- Connects a robot arm's shoulder housing to its tubular link, in line, so that the link can be taken off.
- Datum: the housing's flat end face, 76 mm across. It has a 54 mm locating bore, six M4 threads 9 mm deep on a 61 mm circle, and a 4 mm dowel standing out 5 mm on that circle, midway between two threads.
- The link tube is 76 mm outside and 70 mm inside. Its end stops 5 mm from the datum.
- Three M8 screws enter through the tube wall, 31 mm from the datum and 120° apart, one of them opposite the dowel. In line with that screw, a slot in the tube's end takes a 4 mm radial pin at 12 mm.
- Cables need a 13 mm way, centred 18.5 mm off the axis.
- Peak bending moment 57 N m. Visible, wiped clean. 20 a year.

This is a turned ring in aluminium 6061, anodised because its collar stays visible. A 53.96 mm pilot centres it on the housing, and a 5 mm collar of 76 mm diameter fills the space between housing and tube.

The tube slides over a 69.95 mm seat, 37 mm long. At 57 N m that length turns the moment into a couple of about 1.5 kN. The 50 mm bore just clears the cable way (18.5 + 6.5 = 25 mm) and leaves a 10 mm wall, enough for the M8 threads.

Six 4.5 mm holes run the full 42 mm through this wall, so the M4 heads sit at the open end where a long key reaches them. Bending loads the worst screw with about 620 N (4 × 57 / 6 / 0.061). The radial M8 threads and the pin hole lie midway between the long holes. The ring must go on with its pin hole opposite the housing's dowel. Its two opposite dowel holes also let it on half a turn round, and the link would then sit half a turn out. The second hole is there for a ring of the same shape at the link's elbow end, where dowel and pin lie on the same side.

The model, in OpenSCAD:

```openscad
// Shoulder spigot.

$fn = 192;
EPS = 0.01;

CLEAR_M4 = 4.5;
// reamed holes for ISO 2338 dowels, over the dowel's size
PRESS = -0.01;
SLIP = 0.03;
REAM_STOCK = 0.2;
LEAD_IN = 0.4;
BOSS_D = 76;
BOSS_PILOT = 54;
BOSS_PCD = 61;
BOSS_N = 6;
BOSS_PIN = [4, 12];  // diameter, length
BOSS_PIN_IN = 7;
BOSS_PIN_ANGLE = 90;
COLLAR_T = 5;
SPIGOT_D = 70;
SPIGOT_BORE = 50;
SPIGOT_PILOT_L = 3;
LINK_SPIGOT_L = 42;
LINK_SCREW_D = 8;
LINK_SCREW_Z = 31;
LINK_SCREW_ANGLE = 30;
LINK_N = 3;
KEY_Z = 12;
LINK_KEY_ANGLE = 270;

function toward(p, q, distance) = p + (q - p) * distance / norm(q - p);

// Points to revolve about z. Corners are [diameter, z] or [diameter, z, chamfer].
function half_section(corners) =
    let (n = len(corners), plain = [for (c = corners) [c[0] / 2, c[1]]])
    [for (k = [0 : n - 1])
        each len(corners[k]) > 2
            ? [for (j = [(k + n - 1) % n, (k + 1) % n]) toward(plain[k], plain[j], corners[k][2])]
            : [plain[k]]];

module bolt_circle(pcd, count, start = 0) {
    for (k = [0 : count - 1])
        rotate([0, 0, start + 360 * k / count])
            translate([pcd / 2, 0, 0])
                children();
}

module around(radius, z, count, start = 0) {
    for (k = [0 : count - 1])
        rotate([0, 0, start + 360 * k / count])
            translate([radius, 0, z])
                rotate([0, 90, 0])
                    children();
}

module drill(d, depth) {
    translate([0, 0, -depth])
        cylinder(d = d, h = depth + EPS);
}

module ream_blind(d, depth) {
    drill(round((d - REAM_STOCK) * 10) / 10, depth + 1);
    drill(d, depth);
}

// The ring that is screwed onto a housing's boss, and takes a tube or hub by radial screws.
module spigot(length, screw_d, key_angle) {
    pilot = BOSS_PILOT - 0.04;
    seat = SPIGOT_D - 0.05;
    wall = (SPIGOT_D - SPIGOT_BORE) / 2;

    difference() {
        rotate_extrude()
            polygon(half_section([
                [SPIGOT_BORE, -SPIGOT_PILOT_L, 0.5],
                [pilot, -SPIGOT_PILOT_L, LEAD_IN],
                [pilot, 0],
                [BOSS_D, 0, 0.3],
                [BOSS_D, COLLAR_T, 0.3],
                [seat, COLLAR_T],
                [seat, length, 0.6],
                [SPIGOT_BORE, length, 0.5]
            ]));

        translate([0, 0, length])
            bolt_circle(BOSS_PCD, BOSS_N)
                drill(CLEAR_M4, length + EPS);

        around(SPIGOT_D / 2, LINK_SCREW_Z, LINK_N, LINK_SCREW_ANGLE)
            drill(screw_d, wall + 1);

        around(SPIGOT_D / 2, KEY_Z, 1, key_angle)
            drill(BOSS_PIN[0] + PRESS, wall + 1);

        bolt_circle(BOSS_PCD, 2, BOSS_PIN_ANGLE)
            rotate([180, 0, 0])
                ream_blind(BOSS_PIN[0] + SLIP, BOSS_PIN[1] - BOSS_PIN_IN + 1);
    }
}

spigot(LINK_SPIGOT_L, LINK_SCREW_D, LINK_KEY_ANGLE);
```
